An arm slides through a carriage. At its tail, this piece carries the rubber buffer that ends the outward travel.

Datum: x = 0 on the arm's end face, +x away from the arm; y = 0 where the arm's bar and rail meet; z = 0 on their centreline.

- The bar fills y = -8 to 0, the rail y = 0 to 10; both are 15 mm wide.
- The bar's end has two M3 threads, 8 mm deep, at y = -3, z = ±4.
- Buffer: 15 mm across, with an M4 x 10 stud. Its axis is at y = 31 and it stands on x = -7, pointing to -x.
- At the end of travel a plate on the carriage comes to x = -4, or to -0.6 with the buffer squeezed, with its top at y = 21. It must not be touched.
- Stop force: 200 N toward +x, now and then.
- Quantity: 200 a year.

The buffer sits 31 mm off the bar and 7 mm back over it, so the piece is an L: a flat leg on the arm's end, and a head that reaches back. I mill it from S235. At 200 a year that needs no tooling.

The leg is 5 mm thick and 15 mm wide, flush with the bar. The head is 12 mm deep in x, so the 10 mm stud finds its whole length in thread. Its lower side is at y = 23.5, which passes the carriage's plate with 2.5 mm to spare. The inside corner has a 3.2 mm radius.

The weakest section runs through the two 3.4 mm screw holes. There 200 N x 34 mm / (8.2 x 5² / 6) gives 199 MPa, against a yield of 235 MPa. That is enough for an occasional stop, but not for regular hard use.

The part in build123d (millimetres):

```python
"""Tail post."""

from build123d import *

CARRIAGE_W = 58
CARRIAGE_FRONT = 25
BRACKET_T = 2
PLATE_T = 5
RAIL_W = 15
GUIDE_H = 16
SLIDER_L = 42
SLIDER_X = 25
CAP_GAP = 5
BUMPER_D = 15
BUMPER_L = 15
BUMPER_Y = -17
GUIDE_END = SLIDER_X + SLIDER_L / 2 + CAP_GAP
RAIL_Y = -(CARRIAGE_FRONT + BRACKET_T + PLATE_T + GUIDE_H)
BUMPER_STAND = GUIDE_END - CARRIAGE_W / 2 - BUMPER_L
BAR_T = 8
TAIL_POST_T = 5
TAIL_SCREW_Y = -3
TAIL_SCREW_Z = 4
STOP_BLEND = 3.2
CLEAR = {2: 2.4, 2.5: 2.9, 3: 3.4, 4: 4.5, 5: 5.5, 6: 6.6, 8: 9}


def facing(at, way, x_dir=None):
    """A place whose +z points that way."""
    return Location(Plane(origin=at, x_dir=x_dir, z_dir=way))


TAIL_HOLES = [(TAIL_SCREW_Y, way * TAIL_SCREW_Z) for way in (-1, 1)]

middle = BUMPER_Y - RAIL_Y
near, far = middle - BUMPER_D / 2, middle + BUMPER_D / 2
with BuildPart() as post:
    with BuildSketch() as outline:
        Polygon((0, -BAR_T), (TAIL_POST_T, -BAR_T), (TAIL_POST_T, far), (-BUMPER_STAND, far), (-BUMPER_STAND, near), (0, near), align=None)
        fillet(outline.vertices().sort_by_distance((0, near))[0], STOP_BLEND)
    extrude(amount=RAIL_W / 2, both=True)
    with Locations(*[facing((0, y, z), (1, 0, 0)) for y, z in TAIL_HOLES]):
        Hole(CLEAR[3] / 2)
    with Locations(facing((0, middle, 0), (1, 0, 0))):
        Hole(4 / 2)

result = post.part
```
